- Closes the wiring box on the side of a robot's elbow, and carries two brackets inside to which the harness is tied.
- Coordinates in mm from the lower rear corner of the box's rim. Rim outline: (0, 49), (69, 0), (145, 0), (145, 186), (0, 186), with a corner radius of 42 at (145, 0), 14 at (69, 0) and 6 elsewhere.
- M6 threads in the rim: (8, 178), (137, 178), (8, 89), (137, 54), (93, 8). A rubber gasket lies between, 1 mm free and 0.8 mm squeezed.
- The harness enters by a notch 48 wide in the rim's slanting side, its middle at about (31, 26). A foam block fills it, flush with the rim, and the lid closes it.
- Brackets, each held by two M4 screws from outside: one at (75, 167) and (45, 135), the other at (73, 33) and (23, 65).
- The elbow rides on the arm, so mass counts.
- IP54, spatter, opened for service.
- 400 needed each year.

Everything this lid meets is flat, so it stays a flat sheet. The outline follows the rim, which gives the gasket its full width and leaves no lip to catch a cable.

I use 2 mm aluminium. The area is about 24,900 mm², so the lid weighs 24,900 × 2 × 0.00268 = 133 g; steel of the same thickness would be nearly 400 g out on the elbow. The longest span between screws is 129 mm, and 2 mm has to press the gasket evenly across it. That remains to be seen in a splash test, which must also wet the harness notch, where only foam backs the gasket.

Five 6.6 mm holes take the lid screws and four 4.5 mm holes the bracket screws. All are plain, so laser cutting finishes the shape. With the brackets screwed on from outside, they can be changed without a new lid. The sheet is tumbled to break its edges, then painted like the casting.

CAD program (build123d, mm):

```python
"""Elbow lid, its underside on z = 0 and its outside up. The lower rear corner of the box's rim, from which the brief measures, lies at (57, -118) here."""

import math
from typing import NamedTuple
from build123d import *

SHOULDER_OFFSET, SHOULDER_HEIGHT = 185, 525
ARM_LENGTH = 760
ELBOW_OFFSET = 210
ARM_LEAN = 38
FOREARM_RISE = 37
BED_PLATE = 22  # the cell's plate between floor and sole, which takes the floor bolts
SOLE = Pos(0, 0, BED_PLATE)  # on J1, in the sole
ARM = SOLE * Pos(SHOULDER_OFFSET, 0, SHOULDER_HEIGHT) * Rot(0, -ARM_LEAN, 0)  # on J2, z along the lower arm
ELBOW = ARM * Pos(0, 0, ARM_LENGTH) * Rot(0, ARM_LEAN - FOREARM_RISE, 0) * Pos(0, 0, ELBOW_OFFSET)  # above J3, x along J4
GASKET_GAP = 0.8
DRILL_POINT, TWIST_DRILL_POINT = 140, 118
PITCH = {3: 0.5, 4: 0.7, 5: 0.8, 6: 1, 8: 1.25, 10: 1.5, 12: 1.75, 16: 2}
PLUG_PITCH = 1
CLEARANCE = {3: 3.4, 4: 4.5, 5: 5.5, 6: 6.6, 8: 9, 10: 11, 12: 13.5, 16: 18}
COUNTERBORE = {3: 6, 4: 7.5, 5: 10, 6: 11, 8: 15, 10: 18, 12: 20, 16: 34}


class Level(NamedTuple):
    """A plane square to an axis that looks along way. Points on it are (u, v): the two other coordinates, in the order x, y, z."""

    way: str
    at: float

    @property
    def sign(self):
        return 1 if self.way[0] == "+" else -1

    @property
    def normal(self):
        return Level(self.way, 0).point(up=1)

    def point(self, u=0, v=0, up=0):
        place = [u, v]
        place.insert("XYZ".index(self.way[1]), self.at + self.sign * up)
        return Vector(*place)

    def plane(self, u=0, v=0, up=0):
        return Plane(self.point(u, v, up), (self.point(0, 1) - self.point()).cross(self.normal), self.normal)

    def place(self, u=0, v=0, turn=0):
        return self.plane(u, v).location * Rot(0, 0, turn)

    def raised(self, up):
        return Level(self.way, self.at + self.sign * up)

    def flipped(self):
        return Level("+-"[self.sign > 0] + self.way[1], self.at)


def spot(radius, angle, centre=(0, 0)):
    return centre[0] + radius * math.cos(math.radians(angle)), centre[1] + radius * math.sin(math.radians(angle))


def polar(radius, count, start=0, centre=(0, 0)):
    return [spot(radius, start + k * 360 / count, centre) for k in range(count)]


def rounded(*corners):
    """The rim of a polygon whose corners (u, v, radius) run anticlockwise. A rim is a list of circles (u, v, radius) with a belt round them; a negative radius is a hollow."""
    rim = []
    for before, (u, v, radius), after in zip(corners[-1:] + corners[:-1], corners, corners[1:] + corners[:1]):
        a, b = (Vector(p[0] - u, p[1] - v).normalized() for p in (before, after))
        centre = Vector(u, v) + (a + b) * (radius / abs(a.cross(b).Z))
        rim.append((centre.X, centre.Y, math.copysign(radius, b.cross(a).Z)))
    return rim


def disc(centre, d):
    return [(*centre, d / 2)]


def strokes(rim):
    """The lines and arcs of a rim: (start, middle or None, end)."""
    if len(rim) == 1:
        u, v, radius = rim[0]
        return [tuple(spot(radius, start + turn, (u, v)) for turn in (0, 90, 180)) for start in (0, 180)]
    facing = [math.degrees(math.atan2(b[1] - a[1], b[0] - a[0]) - math.acos((a[2] - b[2]) / math.dist(a[:2], b[:2]))) for a, b in zip(rim, rim[1:] + rim[:1])]
    out = []
    for k, (here, there) in enumerate(zip(rim, rim[1:] + rim[:1])):
        sweep = (facing[k] - facing[k - 1]) % 360 - 360 * (here[2] < 0)
        if abs(here[2]) > 1e-6:
            out.append(tuple(spot(here[2], facing[k - 1] + sweep * part, here) for part in (0, 0.5, 1)))
        out.append((spot(here[2], facing[k], here), None, spot(there[2], facing[k], there)))
    return out


def traced(level, path):
    """The face inside a closed path of lines and arcs, looking the way of its level."""
    edges = [Edge.make_three_point_arc(level.point(*a), level.point(*m), level.point(*b)) if m else Edge.make_line(level.point(*a), level.point(*b)) for a, m, b in path]
    face = Face(Wire(edges))
    return face if face.normal_at().dot(level.normal) > 0 else -face


def outline(level, rim):
    if len(rim) == 1:
        return Face(Wire.make_circle(rim[0][2], level.plane(*rim[0][:2])))
    return traced(level, strokes(rim))


def section(points, plane=Plane.XY):
    """The half section through points (radius, height), to be turned about the normal of plane."""
    return Face(Wire.make_polygon([plane.from_local_coords((r, 0, z)) for r, z in points]))


def turned(points, plane=Plane.XY):
    return Solid.revolve(section(points, plane), 360, Axis(plane.origin, plane.z_dir))


class Pocket(NamedTuple):
    """All that stands on floor within rim is milled away, but for a round spigot (u, v, diameter)."""

    name: str
    floor: Level
    rim: list
    height: float
    cutter: float
    spigot: tuple = ()

    @property
    def level(self):
        return self.floor

    def cuts(self):
        face = outline(self.floor, self.rim)
        if self.spigot:
            face = face.make_holes([Wire.make_circle(self.spigot[2] / 2, self.floor.plane(*self.spigot[:2]))])
        return [Solid.extrude(face, self.floor.normal * self.height)]


class Holes(NamedTuple):
    """Holes of one kind: drill, tap, ream, or spot for the seat alone. seat (diameter, height) is a counterbore that stands on mouth."""

    name: str
    mouth: Level
    points: list
    d: float
    depth: float
    kind: str = "drill"
    through: bool = False
    seat: tuple = ()
    fine_pitch: float = 0
    in_jig: bool = False  # there the drill is a twist drill, and the reamer goes down to its point

    @property
    def level(self):
        return self.mouth

    @property
    def pitch(self):
        return self.fine_pitch or PITCH[self.d]

    @property
    def drill(self):
        return {"drill": self.d, "spot": self.d, "ream": self.d - 0.2}.get(self.kind) or round(self.d - self.pitch + 0.01, 1)

    @property
    def overrun(self):
        """How far tap or reamer go past the far side."""
        return (2.5 * self.pitch if self.kind == "tap" else 1) * self.through

    @property
    def drill_depth(self):
        """To the drill's full diameter."""
        return self.depth + self.overrun + (2 * self.pitch if self.kind == "tap" else self.kind == "ream" and not self.in_jig)

    @property
    def point_depth(self):
        return self.drill_depth + self.drill / 2 / math.tan(math.radians((TWIST_DRILL_POINT if self.in_jig else DRILL_POINT) / 2))

    def cuts(self):
        r, full, top = self.d / 2, self.depth + self.overrun, self.seat[1] if self.seat else 0
        tip = [(0, -self.point_depth), (self.drill / 2, -self.drill_depth)] + [(self.drill / 2, -full), (r, -full)] * (self.kind != "drill")
        if self.kind == "spot":
            return [turned([(0, 0), (self.seat[0] / 2, 0), (self.seat[0] / 2, top), (0, top)], self.mouth.plane(*p)) for p in self.points]
        mouth = [(r, 0)] + ([(self.seat[0] / 2, 0), (self.seat[0] / 2, top)] if self.seat else [])
        return [turned([*dict.fromkeys(tip), *mouth, (0, top)], self.mouth.plane(*p)) for p in self.points]

    def threads(self):
        return [{"male": False, "d": self.d, "pitch": self.pitch, "from": list(self.mouth.point(*p)), "to": list(self.mouth.point(*p, -self.depth))} for p in self.points]


def machine(*features):
    """Cuts the features out of the part that is being built."""
    for batch in [[f] for f in features if isinstance(f, Pocket)] + [[f for f in features if not isinstance(f, Pocket)]]:
        if batch:
            add([cut for feature in batch for cut in feature.cuts()], mode=Mode.SUBTRACT)


class Screws(NamedTuple):
    """A set of screws whose heads bear on seat; grip is what they pass before their thread holds. All are class 12.9 and go in with threadlocker; the taper plugs (DIN906) tighten on their own thread, with sealant."""

    frame: Location
    seat: Level
    points: list
    d: float
    length: float
    grip: float
    standard: str = "ISO4762"

    def places(self):
        return [self.frame * self.seat.place(*p) for p in self.points]

    def clear(self, name, sunk=0):
        return Holes(name, self.seat, self.points, CLEARANCE[self.d], self.grip, through=True, seat=(COUNTERBORE[self.d], sunk) if sunk else ())

    def clear_from_behind(self, name):
        return Holes(name, self.seat.raised(-self.grip).flipped(), self.points, CLEARANCE[self.d], self.grip, through=True)

    def tapped(self, name, wall=0, seat=()):
        return Holes(name, self.seat.raised(-self.grip), self.points, self.d, wall or self.length - self.grip + 2 * PITCH[self.d], "tap", bool(wall), seat, PLUG_PITCH * (self.standard == "DIN906"))

    def port(self, name, wall, seat=()):
        """A plug's short thread, and the narrower passage that goes on through the wall."""
        return [self.tapped(name, seat=seat)._replace(depth=self.length + 2 * PLUG_PITCH), Holes(f"{name}, passage", self.seat, self.points, self.d - 2, wall, through=True)]


SADDLE_SPAN = 44
WIDE_SADDLE_SPAN = 60
LID_FACE, LID_THICKNESS = Level("-Y", -186), 2
LID_RIM = rounded((57, -69, 6), (126, -118, 14), (202, -118, 42), (202, 68, 6), (57, 68, 6))
LID_UNDERSIDE = LID_FACE.raised(GASKET_GAP)
LID_SCREWS = Screws(ELBOW, LID_UNDERSIDE.raised(LID_THICKNESS), [(65, 60), (194, 60), (65, -29), (194, -64), (150, -110)], 6, 12, GASKET_GAP + LID_THICKNESS)
LID_SADDLE, LID_WIDE_SADDLE = ((117, 33), 47), ((105, -69), -33)  # centre, angle
LID_SADDLE_SCREWS = Screws(ELBOW, LID_SCREWS.seat, polar(SADDLE_SPAN / 2, 2, LID_SADDLE[1], LID_SADDLE[0]) + polar(WIDE_SADDLE_SPAN / 2, 2, LID_WIDE_SADDLE[1], LID_WIDE_SADDLE[0]), 4, 8, LID_THICKNESS)
BENCH = Level("+Z", 0)


class Blank(NamedTuple):
    """A flat piece of sheet: its rim, the rims of its cut holes, and the holes that are drilled and tapped afterwards."""

    thickness: float
    rim: list
    holes: list = []
    tapped: list = []


def screw_holes(*sets):
    return [disc(p, CLEARANCE[screws.d]) for screws in sets for p in screws.points]


LID_BLANK = Blank(LID_THICKNESS, LID_RIM, screw_holes(LID_SCREWS, LID_SADDLE_SCREWS))
blank = LID_BLANK

with BuildPart() as piece:
    extrude(outline(BENCH, blank.rim), blank.thickness)
    if blank.holes:
        extrude([outline(BENCH, hole) for hole in blank.holes], blank.thickness, dir=(0, 0, 1), mode=Mode.SUBTRACT)
    if blank.tapped:
        machine(*blank.tapped)

result = piece.part
```
